The frame of a drive unit rocks on two level pins to follow the floor. Each pin turns in a steel lug, and this is the bearing between them.

Measure from the lug's outer face. The lug is 40 mm thick with a 48 mm bore. The pin is 40 mm, hardened and ground, and comes in from outside. It reaches just past the lug's inner face. A steel block that holds the pin stands 3.4 mm outside the lug's face and rocks with the pin. Grease arrives through a cross hole in the pin, 20 mm inside the lug.

Load across the pin is 30 kN standing and up to 47 kN in hard driving. Along the pin, driving pushes lug and block together with up to 13 kN. Movement is slow, 14° each way, in dust. Regreasing is by hand. 400 a year.

Slow rocking under high load, with hand greasing, suits a plain phosphor bronze bush. About 36 mm of its length bears on the pin, so hard driving gives 47,000/(40 × 36) = 33 MPa, and standing load 21 MPa.

The end thrust needs a face of its own, so the bush has a flange of 60 mm, 3 mm thick. It leaves 0.4 mm of play to the block. At 13 kN the flange sees about 10 MPa.

The outside is 0.06 mm over the 48 mm bore, for a press fit. That closes the bore by about 0.05 mm, so it is turned 0.15 mm over 40 to keep running play. A groove 5 mm wide and 1 mm deep meets the pin's cross hole and carries grease all round.

Bore, outside and flange seat are turned from bronze tube in one chucking, which keeps them true to each other.

CAD program (CadQuery, mm):

```python
"""Pivot bush."""

import cadquery as cq

PRESS = 0.06  # H7/t6
BUSH_PLAY = 0.15  # over the nominal bore; pressing in closes a bush by about 0.05
LEAD_IN = 1
BREAK = 0.5
GREASE_DEPTH = 1
PIN_D = 40
PIVOT_BUSH_D = 48
BUSH_FLANGE_D = 60
BUSH_FLANGE_T = 3
BUSH_GROOVE_W = 5
LUG_T = 40

bore, outside = (PIN_D + BUSH_PLAY) / 2, (PIVOT_BUSH_D + PRESS) / 2

bush = (
    cq.Workplane("XY")
    .circle(outside)
    .extrude(-LUG_T)
    .faces(">Z")
    .workplane()
    .circle(BUSH_FLANGE_D / 2)
    .extrude(BUSH_FLANGE_T)
    .faces(">Z")
    .workplane()
    .hole(2 * bore)
)

bush = bush.faces("<Z").edges().chamfer(BREAK)
bush = bush.faces(">Z").edges(cq.selectors.RadiusNthSelector(-1)).chamfer(BREAK)
bush = bush.faces(">Z").edges(cq.selectors.RadiusNthSelector(0)).chamfer(LEAD_IN)

grease_groove = (
    cq.Workplane("XY", origin=(0, 0, -LUG_T / 2 - BUSH_GROOVE_W / 2))
    .circle(bore + GREASE_DEPTH)
    .extrude(BUSH_GROOVE_W)
)

result = bush.cut(grease_groove)
```
